At each end of an air cylinder's stroke, a soft stop must take 0.055 J from the moving load, with up to 314 N of air thrust still pushing, for 5 million strokes. One sits in each end face of the piston, in a round recess 0.8 mm deep whose wall is straight for 0.2 mm at the mouth, then leans outward at 45 degrees, from 15.5 mm to 16.7 mm at the floor. Measured from that floor, the stop's face must lie at 1.5 mm. It meets flat metal. The 9.94 mm rod passes through the front one, and a 9.4 mm countersink must stay clear behind the rear one. Air must get across the face when it is pressed home. Grease is present. Make 20,000 a year.

The stop has to give, recover and stay in its recess, so it is a ring moulded in polyurethane of 90 Shore A. At 20,000 a year a mould is the natural way to make it.

Its bore is 11 mm, clear of rod and countersink. The 16.3 mm foot snaps past the 15.5 mm mouth and catches by 0.4 mm a side, so no adhesive is needed. Above the foot the ring tapers to 15.2 mm at the face, which leaves room to bulge.

The volume is π/4 x (15.5² − 11²) x 1.5 = 140 mm³, so the blow alone puts about 0.4 J into each cm³. Squeeze under full thrust, and life, are to be tested.

Four radial slots, 1.2 mm wide and 0.6 mm deep, carry air across the pressed face. The shape has a flat foot, and the whole ring lies in one mould half.

CAD program (CadQuery, mm):

```python
"""Bumper. Its foot is z = 0."""

import cadquery as cq

BUMPER_D = 15.5
BUMPER_BORE = 11
BUMPER_T = 1.5
BUMPER_FOOT_D, BUMPER_FACE_D = BUMPER_D + 0.8, BUMPER_D - 0.3  # its foot snaps into a dovetail; its face has room to bulge
BUMPER_SLOT_D, BUMPER_SLOTS = 1.2, 4  # let air onto the whole piston at the end of its travel
DOVETAIL_H = 0.6
DOVETAIL_D = BUMPER_D + 2 * DOVETAIL_H


def half_section(points):
    """The face that is revolved about z, from (diameter, z) corners."""
    return cq.Workplane("XZ").polyline([(d / 2, z) for d, z in points]).close()


bumper = half_section([(BUMPER_BORE, 0), (BUMPER_FOOT_D, 0), (BUMPER_FOOT_D, (DOVETAIL_D - BUMPER_FOOT_D) / 2), (BUMPER_D, DOVETAIL_H),
                       (BUMPER_FACE_D, BUMPER_T), (BUMPER_BORE, BUMPER_T)]).revolve(360, (0, 0, 0), (0, 1, 0))
slots = (
    cq.Workplane("XY", origin=(0, 0, BUMPER_T))
    .polarArray(BUMPER_D / 4, 180 / BUMPER_SLOTS, 360, BUMPER_SLOTS)
    .cylinder(BUMPER_D / 2, BUMPER_SLOT_D / 2, direct=cq.Vector(1, 0, 0), centered=(True, True, False))
)

result = bumper.cut(slots)
```
